This part guides the sliding stem that carries a track's idler wheel, and it is welded on top of a chassis beam 76.2 mm wide. The stem is a 50.8 mm square tube with a pair of thin runners, 14 mm apart, on its top and another on one side, picked to suit the bore; its axis lies about 31 mm above the beam. Measured from the guide's closed end, the runners begin at 124 mm, the fork's crosshead stands at 400 mm and the wheel's axis at 554 mm. All three move up to 76 mm inward and 24 mm outward. A cross member, 63.5 mm square, butts against one side with its centre at 274 mm. A kerb lifts the wheel with 5.2 kN. The slide must take grease and works in mud. Yearly need: 400.

The longer the guide, the smaller the forces inside it. Drawn in, the crosshead comes to 324 mm, so I make the guide 316 mm long and keep 8 mm of clearance. With the wheel fully out, the runners still overlap it by 168 mm. The kerb then presses on the mouth with 5.2 + 5.2 × 262 / 168 = 13.3 kN.

Standard S355 tube, 63.5 mm square with 4.76 mm walls, has a bore of 54.0 mm. That is 3.2 mm more than the stem, enough for the runners, so the bore needs no machining. The tube's weld seam stands proud inside, so I turn the tube until the seam runs in the gap between the two runners on the stem's side. The outside matches the cross member's height, and half of it puts the bore's axis 31.75 mm above the beam, close to the stem's.

The tube is sawn square at both ends. One hole in the top wall, 220 mm from the closed end, is tapped M6 for a grease nipple. The stem lies under it at every position, so grease goes onto the sliding faces.

CAD program (OpenSCAD, mm):

```openscad
// Sleeve. It runs along z from its closed end at z = 0, with +y up; IDLER_Y, SLEEVE_Y and
// CROSSHEAD_Y count along the chassis from the track's drive axis.

$fn = 96;
eps = 0.01;

IDLER_Y = 1416;  // where 43 links are taut
SLIDE_IN = 76;
TUBE_WALL = 4.76;
TUBE_R = 8;
CROSS = 63.5;
THICK = 15.88;
SLEEVE_Y = 862;
SLEEVE_NIPPLE_Z = 220;
NIPPLE_D = 6;  // DIN 71412
FORK_REACH = 138;
CROSSHEAD_Y = IDLER_Y - FORK_REACH - THICK;
SLEEVE_L = CROSSHEAD_Y - SLIDE_IN - TUBE_R - SLEEVE_Y;

module rounded_rect(w, h, r) {
    offset(r = r)
        square([w - 2 * r, h - 2 * r], center = true);
}

module tube_section(w, h) {
    difference() {
        rounded_rect(w, h, TUBE_R);
        rounded_rect(w - 2 * TUBE_WALL, h - 2 * TUBE_WALL, TUBE_R - TUBE_WALL);
    }
}

difference() {
    linear_extrude(height = SLEEVE_L)
        tube_section(CROSS, CROSS);
    translate([0, CROSS / 2 - 2 * TUBE_WALL, SLEEVE_NIPPLE_Z])
        rotate([-90, 0, 0])
            cylinder(d = NIPPLE_D, h = 2 * TUBE_WALL + eps);
}
```
